- Underside of a mobile robot's box; carries 12 kg of battery and electronics, and goes in from below fully fitted. One a year.
- Datum: box centre; x right, y forward.
- Frame above: M5 slots along x=±360, and across at y=±510 and 50.
- M4 units, centre and screw pitch: 80x140 at (200,-390), (200,-215), (-40,330); 126x76 at (-220,±400); 70x104 at (-150,-60), (-30,165); 70x64 at (-190,-230), (230,-50); 20x54 at (-320,±440), (-120,±440), (105,-230); 54x54 at (-70,-230); 58x58 at (90,-20); 44x94 at (295,-305); 74x44 at (-45,-378); 0x66 at (-30,-30).
- M3 supports: ATX board at (170,335), ports right; 102x70 at (-220,215); covers 150x76 at (-220,-400), 96x60 at (-190,-230).
- M5 shelf posts: 226x306 at (200,-305).
- Battery 200x92 at (230,131), strapped.
- Mustn't hold water.

This is a drilling pattern more than a structure, so I cut it flat from 2 mm 5052-H32 by laser. All the holes come in one setting, and there isn't a bend to get in the way of a unit.

The sheet is 740 x 1040 mm, which puts the outer screw rows 10 mm from its edges. Fourteen M5 holes follow the frame's slots: four along each side, and two each at the front, the rear and the member at y = 50. That middle row keeps the sheet from hanging across its full length.

Each M4 unit with four threads is held by two screws on a diagonal. The units are light, and it saves half the holes. The M3 supports are pressed into holes of 4.2 mm, so no nut has to be held from below.

Four slots, 31 x 4 mm, let two 25 mm straps pass under the battery. Seven 8 mm drains let water out, four of them behind the middle member. That member stands on the sheet from y = 40 to 80 like a dam, and with those four alone only the strap slots would be open ahead of it, on the right and partly filled by the straps. The front of the floor could then hold water, so it has three drains of its own: at (-280,488) and (280,488) near its corners, and at (30,290) near its middle, between the 12 V converter and the ATX board.

The part in FreeCAD (millimetres):

```python
"""Floor."""

import FreeCAD as App
import Part
from FreeCAD import Vector

FRAME_L = 1080
FRAME_W = 780
PROFILE = 40
SLOT_AT = 10
RAIL_X, RAIL_Y = (FRAME_W - PROFILE) / 2, (FRAME_L - PROFILE) / 2
LOW_MEMBERS = (60,)
CLEAR = {2: 2.4, 2.5: 2.9, 3: 3.4, 4: 4.5, 5: 5.5, 6: 6.6, 8: 9}
SHEET = 2
PANEL_R = 6
FLOOR_W, FLOOR_L = 740, 1040
FLOOR_HOLES = [(side * x, y) for side in (-1, 1) for x, y in [(RAIL_X - SLOT_AT, y) for y in (-330, -110, 110, 330)] + [(170, y) for y in (SLOT_AT - RAIL_Y, LOW_MEMBERS[0] - SLOT_AT, RAIL_Y - SLOT_AT)]]
BATTERY_AT = (230, 131)
BATTERY = (200, 92, 104)
STRAP_W = 25
STRAP_T = 1.2
STRAP_PITCH = 110
MAINBOARD_AT = (170, 335)
MAINBOARD_HOLES = [(111.8, 135.9), (111.8, 11.4), (88.9, -146.05), *[(x, y) for x in (-43.2, -115.6) for y in (135.9, 11.4, -146.05)]]  # ATX holes A, C, F and G to M
CONVERTER_PITCH = (80, 140)
CONVERTER_AT = {48: (200, -390), 24: (200, -215), 12: (-40, 330)}
DRIVER_PITCH = (126, 76)
DRIVER_AT = [(-220, -400), (-220, 400)]
CONTACTOR_AT = (-30, -30)
CONTACTOR_PITCH = 66
MAIN_SWITCH_AT = (-70, -230)
MAIN_SWITCH_PITCH = (54, 54)
FUSE_BLOCKS_AT = [(-150, -60), (-30, 165)]
FUSE_BLOCK_PITCH = (70, 104)
SMALL_BLOCKS_AT = [(-190, -230), (230, -50)]
SMALL_BLOCK_PITCH = (70, 64)
FINGER_SUPPLY_AT = (90, -20)
FINGER_SUPPLY_PITCH = (58, 58)
CHOPPER_AT = (295, -305)
CHOPPER_PITCH = (44, 94)
RELAYS_AT = [(x, y) for y in (-440, 440) for x in (-320, -120)]
RELAY_PITCH = (20, 54)
STEERING_RELAY_AT = (105, -230)
RADIO_STOP_AT = (-45, -378)
RADIO_STOP_PITCH = (74, 44)
STOP_BOARD_AT = (-220, 215)
STOP_BOARD_PITCH = (102, 70)
DRIVER_COVER = {"at": DRIVER_AT[0], "pitch": (150, 76)}
FUSE_COVER = {"at": SMALL_BLOCKS_AT[0], "pitch": (96, 60)}
DRAINS, DRAIN_D = [(-280, -488), (280, -488), (0, -440), (0, -160), (-280, 488), (280, 488), (30, 290)], 8  # the last three lie ahead of the middle member, which dams the floor
SHELF_AT = (200, -305)
SHELF_PITCH = (226, 306)


def corners(pitch, at=(0, 0)):
    return [(at[0] + i * pitch[0] / 2, at[1] + j * pitch[1] / 2) for i in (-1, 1) for j in (-1, 1)]


def holes(points, d):
    return [Part.makeCylinder(d / 2, SHEET, Vector(x, y, 0)) for x, y in points]


def slot(at, length, width):
    x, y = at
    r = width / 2
    h = length / 2 - r
    outline = Part.Wire([
        Part.LineSegment(Vector(x - h, y - r, 0), Vector(x + h, y - r, 0)).toShape(),
        Part.Arc(Vector(x + h, y - r, 0), Vector(x + h + r, y, 0), Vector(x + h, y + r, 0)).toShape(),
        Part.LineSegment(Vector(x + h, y + r, 0), Vector(x - h, y + r, 0)).toShape(),
        Part.Arc(Vector(x - h, y + r, 0), Vector(x - h - r, y, 0), Vector(x - h, y - r, 0)).toShape(),
    ])
    return Part.Face(outline).extrude(Vector(0, 0, SHEET))


STANDOFF_D = 4.2
STANDOFFS = [(MAINBOARD_AT[0] + x, MAINBOARD_AT[1] + y) for x, y in MAINBOARD_HOLES] + corners(STOP_BOARD_PITCH, STOP_BOARD_AT)
STANDOFFS += [p for cover in (DRIVER_COVER, FUSE_COVER) for p in corners(cover["pitch"], cover["at"])[::3]]
CONTACTOR_HOLES = [(CONTACTOR_AT[0], CONTACTOR_AT[1] + side * CONTACTOR_PITCH / 2) for side in (-1, 1)]
UNITS = [(CONVERTER_PITCH, CONVERTER_AT.values()), (DRIVER_PITCH, DRIVER_AT), (FUSE_BLOCK_PITCH, FUSE_BLOCKS_AT), (SMALL_BLOCK_PITCH, SMALL_BLOCKS_AT), (RELAY_PITCH, [*RELAYS_AT, STEERING_RELAY_AT]),
         (MAIN_SWITCH_PITCH, [MAIN_SWITCH_AT]), (FINGER_SUPPLY_PITCH, [FINGER_SUPPLY_AT]), (CHOPPER_PITCH, [CHOPPER_AT]), (RADIO_STOP_PITCH, [RADIO_STOP_AT])]
UNIT_HOLES = [p for pitch, places in UNITS for at in places for p in corners(pitch, at)[::3]] + CONTACTOR_HOLES

floor = Part.makeBox(FLOOR_W, FLOOR_L, SHEET, Vector(-FLOOR_W / 2, -FLOOR_L / 2, 0))
floor = floor.makeFillet(PANEL_R, [e for e in floor.Edges if e.BoundBox.ZLength > SHEET / 2])

cuts = holes(FLOOR_HOLES + corners(SHELF_PITCH, SHELF_AT), CLEAR[5])
cuts += holes(UNIT_HOLES, CLEAR[4])
cuts += holes(STANDOFFS, STANDOFF_D)
cuts += holes(DRAINS, DRAIN_D)
cuts += [slot(at, STRAP_W + 6, 4) for at in corners((STRAP_PITCH, BATTERY[1] + STRAP_T), BATTERY_AT)]

result = floor.cut(cuts)
Part.show(result)
```
